- Holds a spring-loaded stem cocked under water, and lets it go when a cam turns.
- Datum: the stem's axis; x away from the cam's shaft, in mm.
- Stem: stainless, 8 across, with a groove 6 wide and 4 across at its bottom; it pulls with 34 N along its axis.
- Pivot: fixed pin, 3 across, at (15, −5.5).
- Cam: round, radius 7, on a shaft at (−13, 0). Its centre lies 2.8 from the shaft and turns from 135° to 225°, which brings its lowest point from y −5.0 to −9.0.
- Return spring: 3 across, pushes up at (−8, −9).
- Slot for the part: 3.5 deep, open at radius 27, where a screwdriver must reach it to unload by hand.
- Two a year.

This is a flat lever that slides on stainless steel under load and water. Phosphor bronze doesn't gall on it or rust. The outline is laser-cut from 3 mm sheet, which leaves 0.5 mm in the slot, then tumbled to smooth the edges.

The holding edge lies at y −2.7, so it bites 1.3 mm into the groove and stays 0.7 mm off its bottom. The bite covers 5.3 mm²; 34 N gives 6.4 MPa.

The tail's upper face lies at y −5.0, on the resting cam. Quarter a turn pushes it down 4 mm, about 30 mm from the pivot, which turns the lever by some 7.7°. At the stem, half as far out, the edge drops about 2 mm and clears it by 0.65 mm.

The tail runs on to x −25, within reach of a screwdriver at the rim. A 9 mm boss surrounds the 3.1 mm pivot hole, and a notch 1 mm deep keeps the spring in place.

The part in FreeCAD (millimetres):

```python
"""Sear."""

import FreeCAD as App
import Part
from FreeCAD import Vector
from math import cos, radians, sin, sqrt

STEM_D = 8
CAM_R = 7
CAM_THROW = 2.8
CAM_START = 135
CAM_T = 3
SEAR_PIVOT = (15, -5.5)
SEAR_BOSS = 9
SEAR_PIN = (3, 16)
SEAR_EDGE = -2.7
SEAR_BACK = -10
SEAR_END = -25
SEAR_SPRING_AT = (-8, -9)
SEAR_SPRING_D = 3


def polar(r, angle):
    return r * cos(radians(angle)), r * sin(radians(angle))


CAM_CENTRE = polar(CAM_THROW, CAM_START)
SEAR_TAIL = CAM_CENTRE[1] - CAM_R


def sear_outline():
    x, y = SEAR_PIVOT
    r = SEAR_BOSS / 2
    boss_start = Vector(x, y - r, 0)
    boss_end = Vector(x - sqrt(r**2 - (SEAR_EDGE - y) ** 2), SEAR_EDGE, 0)
    # its edge lies 1.3 deep in the stem's groove, and its tail on the cam
    sides = Part.makePolygon([
        boss_end,
        Vector(-STEM_D / 2, SEAR_EDGE, 0),
        Vector(-STEM_D, SEAR_TAIL, 0),
        Vector(SEAR_END, SEAR_TAIL, 0),
        Vector(SEAR_END + 1.5, SEAR_BACK, 0),
        boss_start,
    ])
    boss = Part.Arc(boss_start, Vector(x + r, y, 0), boss_end).toShape()
    return Part.Face(Part.Wire(sides.Edges + [boss]))


def make_sear():
    sear = sear_outline().extrude(Vector(0, 0, CAM_T))
    width = SEAR_SPRING_D + 0.6
    spring_seat = Part.makeBox(width, CAM_T, CAM_T, Vector(SEAR_SPRING_AT[0] - width / 2, SEAR_SPRING_AT[1] - CAM_T, 0))
    pin_hole = Part.makeCylinder((SEAR_PIN[0] + 0.1) / 2, CAM_T, Vector(*SEAR_PIVOT, 0))
    return sear.cut(spring_seat).cut(pin_hole)


result = make_sear()
Part.show(result)
```
